Please design the post at the front left corner of a patio canopy. It holds up one end of the front beam.

Datum: the canopy's outer left front corner at paving level; x runs back, y right, z up.

- Front beam: 110 mm square tube, x 2.5 to 112.5, starting at y 3, z 2,610 to 2,720. Its end must be hidden from the front and the left. Its front face has pilots at y 15, z 2,625 and y 95, z 2,705.
- Foot: a spigot 103.6 mm square, centred on x 55, y 55.7, z 20 to 350. Its right face has pilots at x 28 and 82, z 100 and 250.
- Behind, at x 110: a low wall's channel, centred on y 14.25, screwed at z 150, 459 and 767.5; and a roof profile, screwed at y 73 and 95, z 2,596.

Loads: 1.9 kN of snow down, and up to 4 kNm of wind at the base. Outdoors, with little upkeep. We need 1,500 a year.

The post must slip over the foot, seat the beam and take 4 kNm. I use a 110 mm square tube of 6063-T6 aluminium with 2.5 mm walls. Its 105 mm bore leaves 0.7 mm in front of the foot and behind it, and 1.4 mm on the left; the right wall, which is screwed, lies against it. And 4 kNm / 37.7 cm³ = 106 MPa, below a yield of about 170 MPa.

It is sawn to 2,720 mm. Over the top 110 mm the rear and right walls are cut away, so the beam lies on their edges. The right one alone has 2.5 x 107 mm of bearing, or 7 MPa under 1.9 kN. The front and left walls run on up and hide the beam's end. The notch is open to the top, the rear and the right but ends blind below, so an end mill that reaches 110 mm in from the top can cut it and leave its bottom corners sharp.

Holes are drilled in a jig: 5.2 mm clearance for the foot and beam screws, 3.3 mm pilots for the channel and 4.4 mm pilots for the roof profile. Powder coat protects it outdoors.

CAD program (CadQuery, mm):

```python
"""Left front post.

The origin is on the post's axis at paving level; x runs to the front, y right, z up.
From the brief's datum, a point lies at 55 - x and 55 + y.
"""

from math import ceil, radians, sin
import cadquery as cq

WIDTH, HEIGHT = 5060, 2720
POST, EDGE_R = 110, 1
POST_WALL = 2.5
TUBE_SCREW_EDGE = 15
POST_Y = (WIDTH - POST) / 2
PILOT, CLEAR = 3.3, 5.2  # a fitter would drill the pilots through the clearance holes; here a jig does
FRAME_PILOT = 4.4
SCREW_PITCH, SCREW_END = 500, 150
FOOT_SCREW_X = 27
FOOT_SCREW_Z = (100, 250)
PLANK = 149
TONGUE = 22
CAP_T = 1.5
CAP = TONGUE + CAP_T
CHANNEL_W = 28.5
LOW_ROWS, REAR_ROWS = 6, 14
LOW_H, REAR_H = [rows * PLANK + CAP for rows in (LOW_ROWS, REAR_ROWS)]
EAVE = REAR_H + 6.5  # height of the canopy's rear posts, from which the roof rises to the front
SLOPE = 8.9
SIN = sin(radians(SLOPE))
RAFTER = 2988
FLOOR = 3
TIE_SCREW_Z = 15
TIE_SCREW_Y = (18, 40)


def spread(start, end, count=None):
    """Even steps from start to end, by default no further apart than the screw pitch."""
    count = count or ceil((end - start) / SCREW_PITCH) + 1
    return [start + (end - start) * i / (count - 1) for i in range(count)]


TUBE_SCREWS = [(inward - POST / 2, HEIGHT - POST + inward)
               for inward in (TUBE_SCREW_EDGE, POST - TUBE_SCREW_EDGE)]
FOOT_SCREWS = [(side * FOOT_SCREW_X, z) for side in (-1, 1) for z in FOOT_SCREW_Z]
CHANNEL_SCREWS = [(POST_Y - (WIDTH - CHANNEL_W) / 2, z) for z in spread(SCREW_END, LOW_H - SCREW_END)]
FRAME_SCREWS = [(y, EAVE + FLOOR + RAFTER * SIN + TIE_SCREW_Z) for y in TIE_SCREW_Y]


def drill(screws, d, wall, depth=9):
    """Holes for the screws, into the post from the outside of a wall."""
    return wall.pushPoints(screws).circle(d / 2).extrude(depth)


height = HEIGHT
notch = 1

part = (
    cq.Workplane("XY")
    .rect(POST, POST)
    .extrude(height)
    .edges("|Z")
    .fillet(EDGE_R)
    .cut(cq.Workplane("XY").rect(POST - 2 * POST_WALL, POST - 2 * POST_WALL).extrude(height))
)

# the front and the outer wall run up past the cross tube
part = part.cut(
    cq.Workplane("XY").box(POST, POST, POST).translate((-POST_WALL, notch * POST_WALL, height - POST / 2))
)

front = cq.Workplane("YZ", origin=(POST / 2, 0, 0))
inner = cq.Workplane("XZ", origin=(0, POST / 2, 0))
back = cq.Workplane("YZ", origin=(-POST / 2, 0, 0))

result = (
    part
    .cut(drill(FOOT_SCREWS, CLEAR, inner))
    .cut(drill(TUBE_SCREWS, CLEAR, front, -9))
    .cut(drill(CHANNEL_SCREWS, PILOT, back))
    .cut(drill(FRAME_SCREWS, FRAME_PILOT, back))
)
```
